Two shaft seals sit in the tail of a boat's underwater gear pod. Something must stop them creeping out. Datum: the pod's flat tail face, on the shaft's axis.

1. The tail face is 68 mm across, in aluminium, and can be tapped outside the seals' bore.
2. The seals are 40 mm outside and 25 inside. The outer one ends 1 mm inside the datum.
3. The 25 mm shaft turns at 2000 rpm and must not be touched.
4. A turning washer, 44 mm across, starts 2 mm behind the datum. The 64 mm propeller hub starts 6 mm behind it.
5. Pressure inside may reach 0.2 bar, or about 15 N on the seals.
6. It is removed to change the seals, with hand tools.
7. Permanently in sea water. The pod carries two zinc anodes.

One a year.

With only 2 mm before the turning washer, this has to be thin sheet. I take 1 mm of 316 stainless, laser-cut and passivated: it needs no coating here and leaves 1 mm of running gap. Alone in sea water, 316 can pit in the crevice under the ring, and it corrodes the aluminium that it touches. The pod's zinc anodes guard both, as long as they are renewed in time; barrier paste goes under the ring and thread locker on the screws. The load is only 15 N, so strength is not in question.

The 34 mm bore overlaps the seals by 3 mm all round and stays 4.5 mm clear of the shaft. The outside is 66 mm, just within the tail face.

Four M3 screws sit on a 56 mm circle, in 3.4 mm holes. There their heads pass outside the 44 mm washer, and at 3 mm high they end 2 mm short of the hub. The circle also leaves solid metal between the threads and the seals' bore.

CAD program (FreeCAD, mm):

```python
"""Keeper ring."""

import math
import FreeCAD as App
import Part
from FreeCAD import Vector

KEEPER, KEEPER_PCD = (66, 34, 1), 56  # the ring that keeps the propeller's seals in


def circle_of(pcd, count, start=0):
    return [(pcd / 2 * math.cos(a), pcd / 2 * math.sin(a)) for a in (math.radians(start + 360 * k / count) for k in range(count))]


def flat_ring(outside, inside, thick, hole, spots):
    ring = Part.makeCylinder(outside / 2, thick)
    cuts = [Part.makeCylinder(inside / 2, thick)]
    cuts += [Part.makeCylinder(hole / 2, thick, Vector(x, y, 0)) for x, y in spots]
    return ring.cut(cuts)


result = flat_ring(*KEEPER, 3.4, circle_of(KEEPER_PCD, 4, 45))
Part.show(result)
```
